An air cylinder behind a wafer dryer's face plate opens and shuts the door. This part joins the cylinder's rod to a crank pin under the door.

- Datum: the crank pin's axis. The rod's axis meets it at a right angle.
- Crank pin: it turns in a plastic bush, 8 mm outside and 3.8 mm long, pressed into this part. Between the door's underside and the pin's head there is 4.1 mm, with the rod's axis in the middle.
- Rod: M10 x 1.25, its tip 77 mm from the datum, with a lock nut.
- The part passes through a 54 mm wide gap in the plate. With the door open, the plate's rear face lies 58 mm behind the pin and the rod stands at 61° to it. Ahead of that face, keep to the 4.1 mm.
- Load: 270 N push, 227 N pull (25 mm bore, 10 mm rod, 5.5 bar).
- Drips of deionised water.
- Make 150 a year.

One end has 4.1 mm of height and the other must hold an M10 thread, so the link is a thin blade with a thick foot, milled in one piece from 304 stainless. It is then passivated against the drips.

The blade is 3.4 mm thick and 19 mm wide, with a rounded end and an 8 mm eye for the bush. The foot is 15 mm thick and 10 mm long and takes 9 mm of the rod's thread. A window of 11 x 8 mm behind it lets the tap run out, so the thread is full to its end.

The foot begins 76 mm from the pin. With the door open its nearest corner is 76 × sin 61° − 9.5 × cos 61° = 62 mm behind the pin, and so stays 4 mm behind the plate.

The weakest section is beside the window: 270 / (2 × 4 × 3.4) = 10 MPa. The blade's thinness is thus no risk in tension, and at this length it is far from buckling.

The part in FreeCAD (millimetres):

```python
"""Door link. A spade end in line with the cylinder's axis z, the crank pin at the origin."""

import FreeCAD as App
import Part
from FreeCAD import Vector

Y = Vector(0, 1, 0)
Z = Vector(0, 0, 1)


def span(width, middle=0):
    return middle - width / 2, middle + width / 2


LINK_L = 86
LINK_W = 19
LINK_T = 3.4
LINK_BOSS = (15, 10)
LINK_WINDOW = (11, 8)
LINK_EYE = 8
RAM_KK = 10  # rod thread
RAM_PITCH = 1.25  # its pitch


def block(xs, ys, zs):
    return Part.makeBox(xs[1] - xs[0], ys[1] - ys[0], zs[1] - zs[0], Vector(xs[0], ys[0], zs[0]))


def edges_along_y(shape):
    return [e for e in shape.Edges if e.BoundBox.YLength > LINK_T / 2]


(thick, length), (wide, clear) = LINK_BOSS, LINK_WINDOW

link = block(span(LINK_W), span(LINK_T), (-LINK_L, 8))
link = link.makeFillet(8, [e for e in edges_along_y(link) if e.CenterOfMass.z > 0])
link = link.fuse(block(span(LINK_W), span(thick), (-LINK_L, length - LINK_L))).removeSplitter()

window = block(span(wide), span(2 * LINK_T), span(clear, length - LINK_L + clear / 2))
window = window.makeFillet(2, edges_along_y(window))
link = link.cut(window)  # the tap runs out here

link = link.cut(Part.makeCylinder(LINK_EYE / 2, LINK_T, Y * (LINK_T / 2), -Y))
link = link.cut(Part.makeCylinder(RAM_KK / 2, length + 2 * RAM_PITCH, Vector(0, 0, -LINK_L), Z))

result = link.removeSplitter()
Part.show(result)
```
